- Floor and two long sides of a 10 l water tank on a hand-pushed trolley. A separate cover, made to suit, closes the top and both ends; the joint must be watertight.
- The tank stands on two 18 mm tubes, 65 mm to each side of its centreline.
- End stops on the deck are 406 mm apart. Hooks beside the tank leave 161 mm between them.
- A tap boss with a 13.8 mm spigot and 18 mm collar goes into the outer side, at mid-length, 15 mm above the underside.
- The trolley has no mass to spare: 1 kg at most for this piece.
- Water with antifreeze inside, rain outside.
- 120 needed each year.

The deck fixes the plan: 405 mm long leaves 1 mm between the stops, and 160 mm wide leaves 1 mm between the hooks. With 1.5 mm walls the inside is 402 × 157 mm, so 10 l needs about 159 mm of depth. That sets the height at 162 mm.

One sheet bent twice gives floor and sides without a seam along the bottom edges. Apart from the tap boss, only the edges where the cover meets it are welded.

Aluminium 5052 bends and welds well and does not rust. The piece weighs about 0.8 kg; in steel of the same thickness it would be 2.3 kg, over the limit. Full, the water presses on the floor with 1.6 kPa. Between tubes 130 mm apart that bends 1.5 mm sheet to about 9 MPa.

The tap's 14 mm hole is cut with the blank. Powder coating follows welding.

CAD program (OpenSCAD, mm):

```openscad
// Tank trough.

$fn = 96;

TANK = [405, 160, 162];
TANK_T = 1.5;
TAP_Z = 15;
BOSS_HOLE = 14;
eps = 0.1;

long = TANK[0];
wide = TANK[1];
high = TANK[2];

function polar(r, degrees) = [r * cos(degrees), r * sin(degrees)];

// The points of a quarter turn about centre.
function quarter(centre, r, start, end) =
    let (steps = $fn / 4)
    [for (k = [0 : steps]) centre + polar(r, start + (end - start) * k / steps)];

// A U section: half its outside width, the outer face of its base, and where its legs end.
module channel(half, base, tip, thick, radius) {
    outer = radius + thick;
    left = [-half + outer, base + outer];
    right = [half - outer, base + outer];
    polygon(concat(
        [[-half, tip]],
        quarter(left, outer, 180, 270),
        quarter(right, outer, 270, 360),
        [[half, tip], [half - thick, tip]],
        quarter(right, radius, 360, 270),
        quarter(left, radius, 270, 180),
        [[-half + thick, tip]]
    ));
}

// The side view, with its two top corners rounded.
module outline(half, base, tip, radius) {
    polygon(concat(
        [[-half, base], [half, base]],
        quarter([half - radius, tip - radius], radius, 0, 90),
        quarter([-half + radius, tip - radius], radius, 90, 180)
    ));
}

module trough() {
    difference() {
        intersection() {
            rotate([90, 0, 90])
                linear_extrude(height = long + 2 * eps, center = true)
                    channel(wide / 2, 0, high + eps, TANK_T, TANK_T);
            rotate([90, 0, 0])
                linear_extrude(height = 2 * wide, center = true)
                    outline(long / 2, -eps, high, 2 * TANK_T);
        }
        translate([0, wide / 2 + eps, TAP_Z])
            rotate([90, 0, 0])
                cylinder(d = BOSS_HOLE, h = TANK_T + 2 * eps);
    }
}

trough();
```
